This plate closes the leg frame of a walking toy robot from below, and carries the lower ends of six leg swivels and a floor lamp. Positions are from the robot's upright axis, heights from the floor.

- Swivels: radius 28.5 mm, every 60 degrees from the front. Each has a 4.6 mm journal down to height 26.8, then a cone to 2 mm across at 24.6. Its underside is at 30.2. It turns 30 degrees each way.
- Frame pillars: radius 20, midway between the swivels, 5.2 mm across, ending at 31, with 1.75 mm pilot holes.
- Lens: a dome 24 mm across that looks down; its 27 mm collar rests at 26.1.
- Lamp board: 14 by 39 mm with fully round ends, its length from front to back, underside at 31, with 2.4 mm holes 16.5 mm in front of and behind the axis.

All six swivels must enter together at assembly. A 67 N pull on a foot can press 180 N down on one swivel's seat. Indoor use; 200,000 a year.

Six pivots, six pillars and a lamp seat in one piece call for moulding. The plate is PA6-GF30; ABS is tough enough for a toy's underside but too weak for the lobes (see the end). The plate is a dish 44 mm across and 5.5 mm deep with a 1.6 mm floor, parted at its rim.

A lobe 9 mm wide and 4 mm thick reaches out under each swivel. Its 4.8 mm bore leaves 0.1 mm a side. The mouth opens at 45 degrees to 6.2 mm, so a 2 mm cone tip finds it from 2 mm off.

Six posts take the pillar ends in recesses 1 mm deep, which locate the plate before screws go in from below through 1.6 mm seats. Two more posts hold the lamp board, which keeps the lens down.

A pulled leg sets the lobes' thickness, the material and the ribs. At the root of a lobe 9 by 3.2 mm, 180 N × 6.5 mm would give 76 MPa, 1.8 times ABS's yield of about 42, and bend it. At 4 mm thick the root sees 49 MPa. That is still too much for ABS, but PA6-GF30 bears about 100 MPa when moist. The 1.6 mm wall behind the lobe is weaker still: a 9 mm strip of it, taken alone, would see about 300 MPa, and a thicker lobe does not help it. So inside the dish, behind each lobe, a 2 mm rib joins the two nearest pillar posts, and two more 2 mm ribs run from it out to the wall, all as high as the rim. 180 N × 8.1 mm on those two, 5.5 mm deep with the floor, gives 72 MPa. Their inner ends press the first rib up with 180 N × 7.6 / 3.6 = 380 N, which bends it to about 53 MPa between the posts. Samples still need the pull test.

CAD program (CadQuery, mm):

```python
"""Lower plate, moulded in PA6-GF30."""

import math
import cadquery as cq

WALL = 1.6
DRAFT = 1
FINE_DRAFT = 0.6  # pilot holes and ribs
PLAY = 0.2
PILOT, CLEAR, BOSS, WELL = 1.75, 2.5, 4.6, 4.8
LEGS = 6
SWIVEL_R = 28.5
PILLAR_R = 20
PILLAR_D = 5.2
PILLAR_Z = 31
LOWER_PIVOT_D = 4.6
PIVOT_FUNNEL = 0.7
PLATE_R, PLATE_BOTTOM, PLATE_TOP, LOBE_W, LOBE_T = 22, 24.5, 30, 9, 4
RIB_T, RIB_X = 2.1, 3.5  # ribs behind a lobe: thickness at the floor (2 at the rim), and the outward ones' distance from its middle
LENS_R = 12
LAMP_SCREW_Y = 16.5


def sin(degrees):
    return math.sin(math.radians(degrees))


def cos(degrees):
    return math.cos(math.radians(degrees))


def tan(degrees):
    return math.tan(math.radians(degrees))


def around(angle, r):
    """A point r from the robot's upright axis; angle 0 is the front, 90 the robot's left."""
    return (r * sin(angle), -r * cos(angle))


def rods(points, d, start, end, draft=0):
    """Round bodies at points, from level start to level end, which narrow by their draft."""
    plane = cq.Workplane("XY", origin=(0, 0, start)).pushPoints(points)
    if not draft:
        return plane.circle(d / 2).extrude(end - start)
    length = abs(end - start)
    way = cq.Vector(0, 0, 1 if end > start else -1)
    cone = cq.Solid.makeCone(d / 2, d / 2 - length * tan(draft), length, cq.Vector(0, 0, 0), way)
    return plane.eachpoint(lambda place: cone.moved(place), True)


def stadium(length, width, at, angle, start, end, draft):
    """A slot outline from level start to level end; it narrows by its draft on the way."""
    inset = 2 * abs(end - start) * tan(draft)
    return (
        cq.Workplane("XY", origin=(at[0], at[1], start))
        .slot2D(length, width, angle)
        .workplane(offset=end - start)
        .slot2D(length - inset, width - inset, angle)
        .loft(ruled=True)
    )


def leg_angle(k):
    return 360 / LEGS * k


floor = PLATE_BOTTOM + WALL
centre = [(0, 0)]
swivels = [around(leg_angle(k), SWIVEL_R) for k in range(LEGS)]
pillars = [around(leg_angle(k + 0.5), PILLAR_R) for k in range(LEGS)]
lamp_screws = [(0, -LAMP_SCREW_Y), (0, LAMP_SCREW_Y)]

plate = rods(centre, 2 * PLATE_R, PLATE_TOP, PLATE_BOTTOM, 2)

# a lobe under each swivel
lobe = stadium(LOBE_W + 9, LOBE_W, around(0, SWIVEL_R - 4.5), 90, PLATE_TOP, PLATE_TOP - LOBE_T, DRAFT)
for k in range(LEGS):
    plate = plate.union(lobe.rotate((0, 0, 0), (0, 0, 1), leg_angle(k)))

pivot_d = LOWER_PIVOT_D + PLAY
plate = (
    plate
    .cut(rods(swivels, pivot_d, PLATE_TOP, PLATE_TOP - LOBE_T))
    .cut(rods(swivels, pivot_d + 2 * PIVOT_FUNNEL, PLATE_TOP, PLATE_TOP - PIVOT_FUNNEL - 0.1, 45))
    .union(rods(pillars, WELL + 3, PLATE_TOP, PLATE_BOTTOM, DRAFT))
    .cut(rods(centre, 2 * (PLATE_R - WALL), PLATE_TOP, floor, 2))
    .cut(rods(centre, 2 * (LENS_R + PLAY), PLATE_BOTTOM, floor))
)

# behind each lobe a rib from post to post, and two from it out to the wall; the posts' holes are cut after them
cross = PILLAR_R * cos(180 / LEGS)  # from the axis to the line between two pillars
ribs = [stadium(PILLAR_R - 3, RIB_T, around(0, cross), 0, floor, PLATE_TOP, FINE_DRAFT)]
for side in (-1, 1):
    middle = (side * RIB_X, -(cross + 1.8))
    ribs.append(stadium(4.6, RIB_T, middle, 90, floor, PLATE_TOP, FINE_DRAFT))
for k in range(LEGS):
    for rib in ribs:
        plate = plate.union(rib.rotate((0, 0, 0), (0, 0, 1), leg_angle(k)))

plate = (
    plate
    .union(rods(pillars, WELL + 2.7, floor, PILLAR_Z + 1, DRAFT))
    .cut(rods(pillars, PILLAR_D + PLAY, PILLAR_Z, PILLAR_Z + 2))
    .cut(rods(pillars, CLEAR, PILLAR_Z, PILLAR_Z - 3))
    .cut(rods(pillars, WELL, PILLAR_Z - WALL, PILLAR_Z - WALL - 8, -DRAFT))
)

# the holes in which the lamp's screws form their thread
plate = (
    plate
    .union(rods(lamp_screws, BOSS, PLATE_TOP + 1, floor, -DRAFT))
    .cut(rods(lamp_screws, PILOT, PLATE_TOP + 1, PLATE_TOP - 6, FINE_DRAFT))
)

result = plate
```
